A robot's frame has a bay for electronics, open to one side. This part closes it and carries what is inside. Places are (forward, up) in mm from the first axis at floor level.

- Bay rim, rounded corners at (128, 391), (240, 391), (374, 448), (374, 515), (338, 655), (150, 655), (124, 505); M6 threads at (141, 404), (361, 456), (327, 642), (161, 642), (135, 505). A gasket lies between.
- Measuring board, 130 x 76, centred at (246, 593), with M3 posts 6 mm in from its corners.
- Button board, 60 x 132, at (192, 481), with M3 posts 6 mm in from its corners and at mid-height. Six buttons in a column, 18 mm apart, stand 18.8 mm off the board. Each releases one axis's brake. A membrane covers them outside, and over it lies a 3 mm guard with a slot 18 mm wide for a fingertip; the screws into this board's six posts hold both.
- Both boards sit 16 mm behind the cover.
- Battery, 32 x 54, at (305, 492), changed from outside; its M4 screws are 25 mm to each side.
- M20 vent at (212, 598).
- 1,500 a year.

I hang both boards on the cover, so five screws bring all the electronics out to the bench. That makes it a flat plate with many openings, which a laser cuts from DC01 steel in one go, with no tool to pay for.

The buttons set the thickness. Their caps stand 18.8 mm off a board that sits 16 mm back, so in a 3 mm plate they end 0.2 mm below the outside and the membrane lies flat without pressing them. That gap doesn't protect them: an elbow or a tool would push the rubber in, and a released axis can drop. The guard does that, with its outside 4 mm above the caps, so the cover mustn't be used without it. Three millimetres also holds self-clinching M4 nuts for the battery's screws.

One slot of 22 x 112 mm serves all six buttons. The battery's window leaves it 0.5 mm a side. Ten 3.4 mm holes take the screws into the posts, five of 6.6 mm the cover's own, and one of 20.4 mm the vent. The outline follows the bay's rim, so the gasket is backed all round. Tumbling and powder coating finish it.

The model, in build123d:

```python
"""Board cover."""

import math
from collections import namedtuple
from build123d import *

CENTRE = (0, 0)
LEAD = 0.8  # lead-in chamfer
SHEET = 3
GASKET = 1
SQUEEZED = 0.8
CLEARANCE = {3: 3.4, 4: 4.5, 6: 6.6, 8: 9, 10: 11, 12: 13.5, 16: 17.5}
CLINCH = {4: (5.4, 7.9, 2), 6: (8.75, 11, 4.1)}
Cut = namedtuple("Cut", "kind side top floor d at inner pitch", defaults=([CENTRE], 0, 0))
Screws = namedtuple("Screws", "side seat face at d length lock", defaults=[""])  # heads bear at seat, the thread begins at face


def polar(radius, angle, about=CENTRE):
    return about[0] + radius * math.cos(math.radians(angle)), about[1] + radius * math.sin(math.radians(angle))


def circle_of(count, pcd, start=0, about=CENTRE):
    return [polar(pcd / 2, start + 360 * k / count, about) for k in range(count)]


def grid(us, vs):
    return [(u, v) for u in us for v in vs]


SIGNAL_D = 20
BAY = [(128, 391, 20), (240, 391, 30), (374, 448, 25), (374, 515, 60), (338, 655, 25), (150, 655, 25), (124, 505, 60)]
BAY_FACE = 188
BAY_RIM = BAY_FACE - SQUEEZED
MEASURING_BOARD, MEASURING_BOARD_AT = (130, 76), (246, 593)
BRAKE_BOARD, BRAKE_BOARD_AT = (60, 132), (192, 481)
BUTTON_STEP = 18
BATTERY = (32, 54, 62)
BATTERY_AT = (305, 492)
VENT = (212, 598)


def plate_holes(size, at, edge):
    return grid((at[0] - size[0] / 2 + edge, at[0] + size[0] / 2 - edge), (at[1] - size[1] / 2 + edge, at[1] + size[1] / 2 - edge))


BAY_SCREWS = Screws("+Y", BAY_FACE + SHEET, BAY_RIM, [(141, 404), (361, 456), (327, 642), (161, 642), (135, 505)], 6, 12)
BATTERY_SCREWS = Screws("+Y", BAY_FACE + 2 * SHEET + GASKET, BAY_FACE + SHEET, circle_of(2, 50, 0, BATTERY_AT), 4, 10)
GUARD_SCREWS = Screws("+Y", BAY_FACE + 2 * SHEET + SQUEEZED, BAY_FACE, plate_holes(BRAKE_BOARD, BRAKE_BOARD_AT, 6) + circle_of(2, BRAKE_BOARD[0] - 12, 0, BRAKE_BOARD_AT), 3, 12)
POST_SCREWS = Screws("+Y", BAY_FACE + SHEET, BAY_FACE, plate_holes(MEASURING_BOARD, MEASURING_BOARD_AT, 6), 3, 8)
AXES = {"X": ((0, 1, 0), (0, 0, 1), (1, 0, 0)), "Y": ((1, 0, 0), (0, 0, 1), (0, 1, 0)), "Z": ((1, 0, 0), (0, 1, 0), (0, 0, 1))}
CUT = Mode.SUBTRACT
DRILL_POINT = math.tan(math.radians(31)) / 2  # of a 118 degree drill, in diameters


def point(side, height, at=CENTRE):
    u, v, w = map(Vector, AXES[side[-1]])
    return u * at[0] + v * at[1] + w * height


def sign(side):
    return -1 if side[0] == "-" else 1


def seat(side, height, at=CENTRE, angle=0):
    """A place on a face, with z pointing out of it and x at that angle."""
    return Location(Plane(point(side, height, at), point(side, 0, polar(1, angle)), point(side, sign(side))))


def corners(points):
    """The corner circles of a polygon (u, v, radius), given anticlockwise; a hollow corner's radius is negative."""
    circles = []
    for before, (u, v, r), after in zip(points[-1:] + points[:-1], points, points[1:] + points[:1]):
        come, go = math.atan2(v - before[1], u - before[0]), math.atan2(after[1] - v, after[0] - u)
        turn = math.remainder(go - come, math.tau)
        r = math.copysign(r, turn)
        circles.append((*polar(r / math.cos(turn / 2), math.degrees(come + turn / 2) + 90, (u, v)), r))
    return circles


def oblong(u0, u1, v0, v1, r):
    return corners([(u0, v0, r), (u1, v0, r), (u1, v1, r), (u0, v1, r)])


def panel(size, r, at=CENTRE):
    return oblong(at[0] - size[0] / 2, at[0] + size[0] / 2, at[1] - size[1] / 2, at[1] + size[1] / 2, r)


def outline(side, height, circles, inset=0):
    """The sketch that a belt round these circles (u, v, radius) encloses, moved in by inset."""
    if len(circles) == 1:
        return Face(Wire.make_circle(circles[0][2] - inset, Plane(seat(side, height, circles[0][:2]))))
    normals = [math.degrees(math.atan2(b[1] - a[1], b[0] - a[0]) - math.acos((a[2] - b[2]) / math.dist(a[:2], b[:2]))) for a, b in zip(circles, circles[1:] + circles[:1])]
    arcs = []
    for (*at, r), come, go in zip(circles, normals[-1:] + normals[:-1], normals):
        sweep = (go - come) % 360 if r > 0 else -((come - go) % 360)
        radius = max(r - inset, min(r, 2)) if r > 0 else min(r - inset, -1)
        at = polar((r - inset - radius) / (math.cos(math.radians(sweep / 2)) or 1), come + sweep / 2, at)
        arcs.append([point(side, height, polar(radius, come + sweep * k, at)) for k in (0, 0.5, 1)])
    return Face(Wire([edge for a, b in zip(arcs, arcs[1:] + arcs[:1]) for edge in (Edge.make_three_point_arc(*a), Edge.make_line(a[2], b[0]))]))


def pad(side, circles, start, end, mode=Mode.ADD):
    """Extrudes an outline between two heights."""
    extrude(outline(side, start, circles), abs(end - start), dir=point(side, math.copysign(1, end - start)), mode=mode)


def turned(side, points, at=CENTRE):
    """A body of revolution from (radius, height) corners; a third number rounds that corner."""
    spots = [point(side, p[1], polar(p[0], 53, at)) for p in points]
    section = Face(Wire.make_polygon(spots))
    for p, spot in zip(points, spots):
        if len(p) > 2:
            section = section.fillet_2d(p[2], [section.vertices().sort_by_distance(spot)[0]])
    return Solid.revolve(section, 360, Axis(point(side, 0, at), point(side, 1)))


def pilot_hole(cut):
    """Diameter and depth of the drill that goes before a tap or a reamer."""
    depth = abs(cut.top - cut.floor)
    return (round(cut.d - cut.pitch, 1), depth + 2 * cut.pitch) if cut.kind == "tap" else (round(cut.d - 0.2, 1), depth + 1)


def chips(cut):
    """What one cut takes away."""
    if cut.kind in ("flat", "keyseat"):
        circles = oblong(*cut.at, 11) if cut.kind == "flat" else [(*at, cut.d / 2) for at in cut.at]
        return [Solid.extrude(outline(cut.side, cut.floor, circles), point(cut.side, cut.top - cut.floor))]
    r, depth = cut.d / 2, abs(cut.top - cut.floor)
    if cut.kind in ("tap", "ream"):
        d, deep = pilot_hole(cut)
        line = [(0, 0), (r, 0), *([(r, -depth), (d / 2, -depth), (d / 2, -deep)] if cut.kind == "tap" else [(r, -deep)]), (0, -deep - d * DRILL_POINT * (d <= 25))]
    elif cut.kind == "bore":
        line = [(0, 0), (r + LEAD, 0), (r, -LEAD), (r, -depth), (0, -depth)]
    else:
        line = [(cut.inner / 2, 0), (r, 0), (r, -depth), (cut.inner / 2, -depth - cut.d * DRILL_POINT * (cut.kind == "drill"))]
    tool = turned("Z", line)
    return [seat(cut.side, cut.top, at) * tool for at in cut.at]


def machine(cuts):
    """Faces, bores, drills and taps the piece that is being built."""
    for cut in cuts:
        add(chips(cut), mode=CUT, clean=False)


def passing(screws):
    return Cut("spot", screws.side, screws.seat, screws.face, CLEARANCE[screws.d], screws.at)


def clinched(screws):
    """Holes for self-clinching nuts."""
    return Cut("spot", screws.side, screws.face, screws.face - sign(screws.side) * SHEET, CLINCH[screws.d][0], screws.at)


with BuildPart() as cover:
    pad("Y", corners(BAY), BAY_FACE, BAY_FACE + SHEET)
    pad("Y", panel((22, 6 * BUTTON_STEP + 4), 6, BRAKE_BOARD_AT), BAY_FACE, BAY_FACE + SHEET, CUT)
    pad("Y", panel((BATTERY[0] + 1, BATTERY[1] + 1), 3, BATTERY_AT), BAY_FACE, BAY_FACE + SHEET, CUT)
    machine([passing(BAY_SCREWS), passing(GUARD_SCREWS), passing(POST_SCREWS), clinched(BATTERY_SCREWS), Cut("spot", "+Y", BAY_FACE + SHEET, BAY_FACE, SIGNAL_D + 0.4, [VENT])])

result = cover.part
```
